The motor of a flooded thruster is built round this piece: it carries the stator outside and the shaft's two plain bushes inside, in lake or sea water, under 36 N of thrust and 0.38 N m. From the mounting plane, with the flow positive, the stator has a 12 mm bore and sits from 6 to 24 mm, the rotor turns from 2 mm on with 0.5 mm of air gap, and the bushes, 8 mm across, press in from ends at -10 and 26 mm. Ahead of the plane lies a mount with a pocket 36.4 mm across and 6 mm deep, a 14.4 mm hole behind it, two M3 screws 12.5 mm each side of the axis and a cable hole of 7 mm, 13 mm off it, square to the line of the screws; 80 pieces are needed a year.

With an air gap of 0.5 mm, the stator's seat must run true to the bushes. So both are cut in one chucking: the 8 mm bore is reamed right through, for H7 once anodised, and the seat is turned to 11.93 mm outside it, for 11.94 mm with its film. That makes it a turned part, in 6061, anodised against the water. A film of 0.01 mm narrows the bore by 0.01 mm, and H7 is only 0.015 mm wide here, so the bore is reamed that much larger.

The seat leaves 0.06 mm for adhesive. Over 18 mm of length the torque shears the bond with only 0.1 MPa, so no key is needed. A 14 mm shoulder sets the stator 6 mm from the mounting plane.

The flange, 36 mm across and 6 mm thick, fills the mount's pocket, stays 2 mm clear of the rotor and gives the M3 screws 6 mm of thread. Ahead of it a 14 mm spigot holds the front bush. Bore ends have 0.3 mm chamfers to start the bushes.

The model, in CadQuery:

```python
"""Bearing tube."""

import cadquery as cq

SIDES = (-1, 1)  # either side of the axis
LEAD = 0.5  # lead-in chamfer
STRUT_FRONT = -10
FLANGE_D, FLANGE_T, SPIGOT_D = 36, 6, 14
STATOR_BORE = 12
STATOR_FROM = 6
TUBE_END = 26
BUSH_D = 8
BUSH_LEAD = 0.3
MOTOR_SCREW_X = 12.5
LEAD_Y = 13
LEAD_HOLE = 6


def half_section(*points):
    """The face that is revolved about z, through points (radius, z)."""
    return cq.Workplane("XZ").polyline(points).close()


MOTOR_SCREWS = [(side * MOTOR_SCREW_X, 0) for side in SIDES]

seat, spigot, flange = STATOR_BORE / 2 - 0.03, SPIGOT_D / 2, FLANGE_D / 2
tube = (
    half_section((0, STRUT_FRONT), (spigot - LEAD, STRUT_FRONT), (spigot, STRUT_FRONT + LEAD), (spigot, -FLANGE_T), (flange - LEAD, -FLANGE_T),
                 (flange, LEAD - FLANGE_T), (flange, 0), (spigot, 0), (spigot, STATOR_FROM), (seat, STATOR_FROM),
                 (seat, TUBE_END - LEAD), (seat - LEAD, TUBE_END), (0, TUBE_END))
    .revolve(360, (0, 0, 0), (0, 1, 0))
    .faces(">Z").workplane(origin=(0, 0, 0))
    .hole(BUSH_D)  # H7
)
tube = tube.edges("%CIRCLE").edges(cq.selectors.RadiusNthSelector(0)).chamfer(BUSH_LEAD)
tube = tube.faces(">Z").workplane(origin=(0, 0, 0)).pushPoints(MOTOR_SCREWS).hole(3)
tube = tube.faces(">Z").workplane(origin=(0, 0, 0)).pushPoints([(0, LEAD_Y)]).hole(LEAD_HOLE)

result = tube
```
